This part holds a front castor out ahead of the beam that carries a robot's drive wheel. Take the beam's top face as z = 0 and measure forward from the wheel axle. The beam is 40 mm wide, ends 122 mm forward, and has M6 threads on its centreline at 60 and 113 mm. The castor hangs below, with its top plate at z = 0 and its swivel axis at 178 mm. That plate is 60 × 60 × 2 mm with 6.4 mm holes on a 48 mm square.

The castor can push up with 255 N, up to 22 mm from its axis. A fixed plate lies at z = 20. The beam swings up toward it by 5.5° about a cross axis at 90 mm forward, z = −24, until a 5 mm rubber buffer, 20 mm across and standing over the castor, meets it. Indoor use; ten a year.

The castor tries to lift the nose off the beam, so the front screw holds it down and the worst bending is at that screw. With the wheel turned forward the lever is 178 + 22 − 113 = 87 mm, which gives 22 N m. The plate is about 34 mm wide there beside the hole. At 6 mm thick the stress is 109 MPa, safe for S235. At 4 mm it would be about 245 MPa, above yield.

A flat steel plate does the whole job, so it is laser cut, drilled and tapped, then zinc plated. It is 60 mm wide over the castor and narrows to the beam's 40 mm behind it, with 5 mm corner radii. It reaches back to 50 mm from the axle, so that both beam screws hold it.

The castor's four holes are tapped M6 in the plate itself. That leaves the top free of nuts, and the buffer sticks flat on it.

The model, in build123d:

```python
"""Castor arm."""

from functools import cache
from build123d import *

SIDES = (-1, 1)


def grid(dx, dy, x=0, y=0):
    """Four points, dx by dy apart, about (x, y)."""
    return [(x + i * dx / 2, y + j * dy / 2) for i in SIDES for j in SIDES]


CLEAR = {2.2: 2.6, 2.9: 3.4, 3: 3.4, 4: 4.5, 5: 5.5, 6: 6.6}  # clearance holes, ISO 273
CASTOR_PL = 60  # plate length
CASTOR_PW = 60  # plate width
CASTOR_HX = 48  # bolt holes apart, along the plate's length
CASTOR_HY = 48  # bolt holes apart, along its width
CASTOR_FRONT = (126, -178)
CASTOR_HOLES = grid(CASTOR_HX, CASTOR_HY)
CARRIER_BAR = 40
NOSE_T, NOSE_PAD_END, NOSE_END, NOSE_R = 6, -116, -50, 5  # the castor arm: as wide as the castor's plate, then as narrow as the carrier
NOSE_FIXES = [(0, -113), (0, -60)]


def pierce(diameter, points):
    """Round holes in the sketch at hand."""
    with Locations(*points):
        Circle(diameter / 2, mode=Mode.SUBTRACT)


NOSE_TAPS = [(x, y + CASTOR_FRONT[1]) for x, y in CASTOR_HOLES]


@cache
def make_castor_arm():
    """It lies on the carrier, which is the beam: z = 0 is the beam's top face, y = 0 lies over the wheel's axle, and forward is -y."""
    half = [(CASTOR_PL / 2, CASTOR_FRONT[1] - CASTOR_PW / 2), (CASTOR_PL / 2, NOSE_PAD_END), (CARRIER_BAR / 2, NOSE_PAD_END), (CARRIER_BAR / 2, NOSE_END)]
    with BuildPart() as arm:
        with BuildSketch() as flat:
            Polygon(*half, *[(-x, y) for x, y in half[::-1]], align=None)
            fillet(flat.vertices(), NOSE_R)
            pierce(6, NOSE_TAPS)
            pierce(CLEAR[6], NOSE_FIXES)
        extrude(amount=NOSE_T)
    return arm.part


result = make_castor_arm()
```
